The spindle carries a welding positioner's turntable. All heights are measured down from the turntable's seating face.

- Turntable: recess 50 mm across, 3.3 deep; six 9 mm holes on a 120 circle.
- Lip seal for a 52 mm shaft: 16.5 to 24.5. The fixed bearing housing starts at 16.
- Two taper roller bearings, 40 × 68 × 19, back to back: 25 to 44 and 51 to 70.
- Gear, bore 40.03, hub 70 to 92, with a 10 × 8 × 20 key centred at 81.
- Tab washer, 1.25 thick with a 6 mm tab, then an M40 × 1.5 nut 9 thick. These draw gear and bearings together.

A fixed brush holder stands 93 mm from the axis, under the turntable. A 20 mm purge hose must pass through the middle.

Loads: 98 N m bending, 1.6 kN thrust, up to 125 N m from the gear; 5 rpm. 300 a year.

One turned piece of C45 does it, with both journals and the nut's thread cut in one chucking so that they share an axis.

A 25 mm bore passes the hose. The 40 mm journals then keep a section modulus of 5.3 cm³, and 98 N m gives 18 MPa. The journals are 40.02 mm, a press fit in the cones. The upper cone seats against the 52 mm seal land, and the nut preloads everything from below.

The top is a flange 140 mm across and 14 mm thick, clear of the brush holder, with six tapped M8 holes. A 3 mm spigot centres the turntable, so the screws need not.

The keyseat is the thin spot: 5 mm deep, it leaves 2.5 mm over the bore. At 125 N m the key presses with 6.25 kN on 5 × 10 mm, or 125 MPa, which C45 takes. A relief groove ends the thread, and a 3 mm deep slot takes the washer's tab.

The model, in build123d:

```python
"""Spindle. z points up, and the turntable's seating face lies at z = 75."""

from collections import namedtuple
from math import acos, cos, radians, sin, tan
from build123d import *

Z = Vector(0, 0, 1)
TAP_PITCH = {2.5: 0.45, 3: 0.5, 4: 0.7, 5: 0.8, 6: 1, 8: 1.25, 10: 1.5}
TAP_DRILL = {2.5: 2.05, 3: 2.5, 4: 3.3, 5: 4.2, 6: 5, 8: 6.8, 10: 8.5}
CONE_GRIP = 0.02
FACE_Z = 88
PASSAGE_D, SPINDLE_D, SPINDLE_END, SPINDLE_FLANGE_D, SPINDLE_FLANGE_Z, SPIGOT_D, SEAL_D = 25, 40, -29.5, 140, 61, 50, 52
CONE_BEARING = (40, 68, 19)
LOWER_BEARING_Z = 5
UPPER_BEARING_Z = 31
GEAR_Z = -17
TAB_SLOT_W = 6.35
TAB_SLOT_DEPTH = 3
TABLE_T = 13
TABLE_PCD = 120
TABLE_Z = FACE_Z - TABLE_T
Hole = namedtuple("Hole", "at along d depth tap tap_depth pitch ream sink", defaults=(0, 0, 0, 0, 0))


def tapped(at, along, size, length, through=False):
    """A tapped hole; a blind one is drilled three pitches deeper than its thread."""
    pitch = TAP_PITCH[size]
    return Hole(at, along, TAP_DRILL[size], length + (2.5 if through else 3) * pitch, size, length + through * 2 * pitch, pitch)


def ring(diameter, count, first=0):
    return [(diameter / 2 * cos(a), diameter / 2 * sin(a)) for a in (radians(first + 360 * k / count) for k in range(count))]


def corners(points):
    """Each corner of a closed outline as (way in, middle of its arc or None, way out). A third number rounds it, a negative one chamfers it."""
    found = []
    for before, here, after in zip(points[-1:] + points[:-1], points, points[1:] + points[:1]):
        p, size = Vector(here[:2]), here[2] if len(here) > 2 else 0
        a, b = (Vector(before[:2]) - p).normalized(), (Vector(after[:2]) - p).normalized()
        half = acos(max(-1, min(1, a.dot(b)))) / 2
        back = size / tan(half) if size > 0 else -size
        found.append((p + a * back, p + (a + b).normalized() * (size / sin(half) - size) if size > 0 else None, p + b * back))
    return found


def outline(points, plane=Plane.XY):
    """A face inside these corners."""
    edges, turns = [], corners(points)
    for (start, middle, end), (onward, _, _) in zip(turns, turns[1:] + turns[:1]):
        if (end - start).length > 1e-6:
            edges.append(Edge.make_three_point_arc(start, middle, end) if middle else Edge.make_line(start, end))
        if (onward - end).length > 1e-6:
            edges.append(Edge.make_line(end, onward))
    face = Face(Wire(edges))
    return plane * (face if face.normal_at().Z > 0 else -face)


def oblong(x0, y0, x1, y1, r=0):
    return [(x0, y0, r), (x1, y0, r), (x1, y1, r), (x0, y1, r)]


def turn(profile, mode=Mode.ADD):
    """Revolves a half section of (radius, z) about z."""
    revolve(outline(profile, Plane.XZ), Axis.Z, mode=mode)


def prism(points, start, end, plane=Plane.XY, mode=Mode.ADD):
    extrude(outline(points, plane.offset(start)), end - start, dir=plane.z_dir, mode=mode)


def drill(holes):
    """Cuts drilled, reamed, countersunk and tapped holes; threads lie at their major diameter."""
    for h in holes:
        wide, r = (h.tap or h.ream or h.d) / 2, h.d / 2
        full = h.tap_depth or h.depth - 0.5 * bool(h.ream)
        mouth = [(h.sink / 2, 0), (wide, h.sink / 2 - wide)] if h.sink else [(wide, 0)]
        step = [(wide, full), (r, full)] if wide > r else []
        section = [(0, 0), *mouth, *step, (r, h.depth), (0, h.depth + 0.6 * r)]
        add(Plane(h.at, z_dir=h.along) * Solid.revolve(outline(section, Plane.XZ), 360, Axis.Z), mode=Mode.SUBTRACT)


def keyseat(key, z, shaft_d):
    """Mills a closed seat for a DIN 6885 A key into +x of a shaft."""
    width, _, length, depth = key
    prism(oblong(-width / 2, z - length / 2, width / 2, z + length / 2, width / 2), shaft_d / 2 - depth, shaft_d, Plane.YZ, Mode.SUBTRACT)


GEAR_KEY = (10, 8, 20, 5)
SHOULDER_Z = UPPER_BEARING_Z + CONE_BEARING[2]
SPIGOT_H = 3
RELIEF_Z, RELIEF_W, RELIEF_D, JOURNAL_D = GEAR_Z - 1, 3, 37.6, SPINDLE_D + CONE_GRIP
SPINDLE = [(PASSAGE_D / 2, SPINDLE_END, -0.5), (SPINDLE_D / 2, SPINDLE_END, -1.2), (SPINDLE_D / 2, LOWER_BEARING_Z - 0.5),
           (JOURNAL_D / 2, LOWER_BEARING_Z), (JOURNAL_D / 2, SHOULDER_Z), (SEAL_D / 2, SHOULDER_Z, -0.8), (SEAL_D / 2, SPINDLE_FLANGE_Z, 1),
           (SPINDLE_FLANGE_D / 2, SPINDLE_FLANGE_Z, -0.5), (SPINDLE_FLANGE_D / 2, TABLE_Z, -0.5), (SPIGOT_D / 2 - 0.04, TABLE_Z), (SPIGOT_D / 2 - 0.04, TABLE_Z + SPIGOT_H, -0.5),
           (PASSAGE_D / 2, TABLE_Z + SPIGOT_H, -0.5)]
SPINDLE_HOLES = [tapped((*p, TABLE_Z), -Z, 8, TABLE_Z - SPINDLE_FLANGE_Z, True) for p in ring(TABLE_PCD, 6)]
GEAR_KEY_Z, TAB_SLOT_L = (GEAR_Z + LOWER_BEARING_Z) / 2, GEAR_Z + 1 - SPINDLE_END

with BuildPart() as spindle:
    turn(SPINDLE)
    turn(oblong(RELIEF_D / 2, RELIEF_Z, SPINDLE_D, RELIEF_Z + RELIEF_W), Mode.SUBTRACT)
    keyseat(GEAR_KEY, GEAR_KEY_Z, SPINDLE_D)
    keyseat((TAB_SLOT_W, 0, 2 * TAB_SLOT_L + TAB_SLOT_W, TAB_SLOT_DEPTH), SPINDLE_END, SPINDLE_D)
    drill(SPINDLE_HOLES)

result = spindle.part
```
